- Shuts the open end of a copper tube for good, so that the coolant turns off into side branches.
- The tube is 11 mm square outside with an 8 mm square bore. Datum: its end face.
- The last branch is a 6 mm hole in one side wall, centred 6.5 mm in from the end. It must stay fully open.
- A second tube at another voltage runs 1.5 mm away. Nothing may bridge that gap.
- The tube's other joints are silver-brazed by torch, with this end pointing up.
- Pressure: 4 bar in use, 6 bar on test.
- We need 400 a year.

Since the tube is torch-brazed anyway, the cap is deoxidised copper and brazed in the same heat. With the end pointing up, a shouldered plug can be dropped in and stays put without a clamp.

The plug is 7.8 mm square, which leaves a 0.1 mm capillary gap a side. It is 3 mm long and ends 0.5 mm short of the branch hole. At 6 bar the coolant pushes on it with 0.6 × 64 = 38 N, over about 94 mm² of joint, or 0.4 MPa.

The head is 10 mm square and 1 mm thick, with 1 mm corners. It rests on the tube's rim and leaves 0.5 mm of rim bare all round, where the filler can form a fillet without hanging over the gap to the next tube.

It is milled from square bar and tumbled; 400 a year pays for no die.

CAD program (build123d, mm):

```python
"""End cap. Shouldered plug: it shuts the end of a tube and turns the coolant into the branches."""

from build123d import *

LEAD = 11  # the square tube
LEAD_WALL = 1.5
CAP, CAP_T, CAP_R = 10, 1, 1  # its head rests on the rim of the tube
PLUG_L = 3  # it stops short of the last branch's hole
BRAZE_GAP = 0.1  # a side
LEAD_BORE = LEAD - 2 * LEAD_WALL
PLUG = LEAD_BORE - 2 * BRAZE_GAP

with BuildPart() as cap:
    with BuildSketch():
        RectangleRounded(CAP, CAP, CAP_R)
    extrude(amount=CAP_T)
    with BuildSketch():
        Rectangle(PLUG, PLUG)
    extrude(amount=-PLUG_L)

result = cap.part
```
